Background: a chain-driven wheel, where the sprocket also closes the bearing seat in the hub. Datum: the hub's inner face; distances toward the chain are positive.
- Hub: 76 mm across, bored to 46.98 mm; four M5 threads on a 62 mm circle.
- Bearing: its outer ring, 47 mm, starts 3 mm inside the hub and must be kept in without preload. Its inner ring, 28.6 mm, stands still.
- Axle: a fixed 25 mm collar passes through.
- Chain 06B-1, middle plane at 16 mm, 16 teeth. The joining link's pins reach 8.75 mm toward the hub from that plane.
- Torque 11 N m peak, both ways.
- Screws go in from the chain's side.
- Dry halls, oiled chain; 1,200 a year.

I turn teeth, neck and flange from one piece of C45, so no joint has to carry the 11 N m between them. The teeth are milled and induction hardened.

The flange is 76 mm like the hub and 4.5 mm thick. Its back lies 11.5 mm from the chain's middle, 2.75 clear of the joining pins, and that only works with countersunk screws. Their heads reach in to 25.4 mm from the axis, while the tooth tips stand at 26.3. So each hole lies behind a tooth gap, and the screw passes through it.

A ground spigot of 46.94 mm centres the sprocket in the hub. It is 2.8 mm long, which stops the outer ring after 0.2 mm of float. Its 38 mm bore keeps off the standing inner ring.

The neck is 36 mm, 1.8 mm inside the chain's plates, and its 26 mm bore clears the axle's collar by 0.5 mm all round.

CAD program (CadQuery, mm):

```python
"""Wheel sprocket. Its spigot centres it in the hub and holds the bearings in.
z = 0 is the chain's middle plane, and z points toward the hub, whose inner face lies at z = 16."""

import math
import cadquery as cq

CLEAR = {4: 4.5, 5: 5.5, 6: 6.6, 8: 9}  # ISO 273 medium
SUNK_HEAD = (11.2, 3)  # ISO 10642 M5: head, key
LEAD = 0.5
PRESS = 0.02
WHEEL_X = 94
BACK_HUB_D = 76
WHEEL_BEARING = (20, 28.6, 47, 14)  # 6204: bore, inner ring, outside, width
SPIGOT_L = 2.8
HUB_PCD = 62
HUB_SCREWS = 4
CHAIN_P = 9.525
CHAIN_X = 78
ROLLER_D = 6.35
WHEEL_TEETH = 16
TOOTH_W = 5.3
NECK_D, NECK_BORE, FLANGE_T, SPIGOT_BORE = 36, 26, 4.5, 38  # wheel sprocket: ISO 606 allows a neck of 38.5


def pitch_radius(teeth):
    return CHAIN_P / 2 / math.sin(math.pi / teeth)


def tip_radius(teeth):
    return round(pitch_radius(teeth) + 0.2 * CHAIN_P, 1)


def at_angle(radius, degrees):
    return radius * math.cos(math.radians(degrees)), radius * math.sin(math.radians(degrees))


HUB_BORE = WHEEL_BEARING[2] - PRESS


def tooth_gap(teeth):
    """Half an ISO 606 gap on +x: the floor, the end of the roller's seat, a point on the flank, and its end above the tips."""
    seat, flank = 0.52 * ROLLER_D, 0.12 * ROLLER_D * (teeth + 2)
    span, centre = 70 - 45 / teeth, cq.Vector(pitch_radius(teeth), 0)
    outward = cq.Vector(*at_angle(1, 180 - span))
    pivot, reach = centre + outward * (seat + flank), tip_radius(teeth) + 0.3
    turn = math.atan2(pivot.y, pivot.x) - math.acos((pivot.Length**2 + reach**2 - flank**2) / (2 * pivot.Length * reach))
    end, tip = centre + outward * seat, cq.Vector(*at_angle(reach, math.degrees(turn)))
    return [(p.x, p.y) for p in (centre - cq.Vector(seat, 0), end, pivot + ((end + tip) * 0.5 - pivot).normalized() * flank, tip)]


def tooth_gaps(teeth):
    floor, end, flank, tip = tooth_gap(teeth)
    gap = (
        cq.Workplane("XY")
        .moveTo(*tip)
        .threePointArc(flank, end)
        .threePointArc(floor, (end[0], -end[1]))
        .threePointArc((flank[0], -flank[1]), (tip[0], -tip[1]))
        .lineTo(tip[0] + 1, -tip[1])
        .lineTo(tip[0] + 1, tip[1])
        .close()
        .extrude(TOOTH_W / 2, both=True)
    )
    return cq.Workplane("XY").polarArray(0, 0, 360, teeth).eachpoint(lambda loc: gap.val().moved(loc))


def tooth_section(teeth):
    """The rim's section: the teeth narrow toward their tips."""
    tip, taper = tip_radius(teeth), 1.2
    return [(tip - 4.5, -TOOTH_W / 2), (tip, taper - TOOTH_W / 2), (tip, TOOTH_W / 2 - taper), (tip - 4.5, TOOTH_W / 2)]


FLANGE_FACE = WHEEL_X - CHAIN_X
SPIGOT_R = (HUB_BORE - 0.04) / 2

back, top, flange = FLANGE_FACE - FLANGE_T, FLANGE_FACE + SPIGOT_L, BACK_HUB_D / 2
section = [
    (NECK_BORE / 2, -TOOTH_W / 2),
    *tooth_section(WHEEL_TEETH),
    (NECK_D / 2, TOOTH_W / 2),
    (NECK_D / 2, back),
    (flange, back),
    (flange, FLANGE_FACE),
    (SPIGOT_R, FLANGE_FACE),
    (SPIGOT_R, top - LEAD),
    (SPIGOT_R - LEAD, top),
    (SPIGOT_BORE / 2, top),
    (SPIGOT_BORE / 2, FLANGE_FACE),
    (NECK_BORE / 2, FLANGE_FACE),
]
sprocket = (
    cq.Workplane("XZ")
    .polyline(section)
    .close()
    .revolve(360, (0, 0), (0, 1))
    .cut(tooth_gaps(WHEEL_TEETH))
    .copyWorkplane(cq.Workplane("YX", origin=(0, 0, back)))
    .polarArray(HUB_PCD / 2, 0, 360, HUB_SCREWS)  # each lies behind a gap of the teeth
    .cskHole(CLEAR[5], SUNK_HEAD[0], 90)
)

result = sprocket
```
